A 1:50 truck cab needs a steering wheel with its column, visible through the open door.
- It stands on the sloping face of the dashboard, in a 1.5 mm hole square to that face and at least 2.5 mm deep.
- The full-size wheel is 0.45 to 0.5 m across, and its rim stands about 0.25 m off the dashboard.
- The inside of the door is 8.5 mm from the column's axis.
- It does not turn, and carries only the force of fitting it.
- Quantity: 10,000 a year.

Wheel, column and peg are one ABS moulding, since nothing has to turn. At 1:50 the rim comes out 9.1 mm across, with its middle 5 mm above the dashboard.

The mould parts through the middle of the rim. Everything else follows from that: the rim is round in section, 1.1 mm thick, and draws from both halves. Three flat spokes, 1.2 mm wide and 0.9 mm thick, lie evenly about the parting. The column narrows from 3.2 to 2.2 mm away from it, so it pulls out freely.

A 1.35 mm peg, 2 mm long, enters the dashboard's hole with 0.15 mm left for glue. The column's 2.2 mm end, wider than the peg, forms a shoulder that sets the height and squares the wheel to the face.

The model, in OpenSCAD:

```openscad
// Steering wheel. The origin is the middle of the rim, with z up the column; the dashboard's face is at z = -5.

$fn = 96;

GLUE = 0.15;
SOCKET = 1.5;
PEG = SOCKET - GLUE;

// Revolves points (radius, z) about z.
module turn(profile) {
    rotate_extrude() polygon(profile);
}

module spoke() {
    translate([0, -1.2 / 2, -0.9 / 2]) cube([4, 1.2, 0.9]);
}

union() {
    rotate_extrude() translate([4, 0]) circle(r = 0.55);
    for (angle = [0, 110, -110])
        rotate([0, 0, angle]) spoke();
    turn([[0, 0.7], [1.3, 0.7], [1.6, 0], [1.1, -5], [PEG / 2, -5], [PEG / 2, -7], [0, -7]]);
}
```
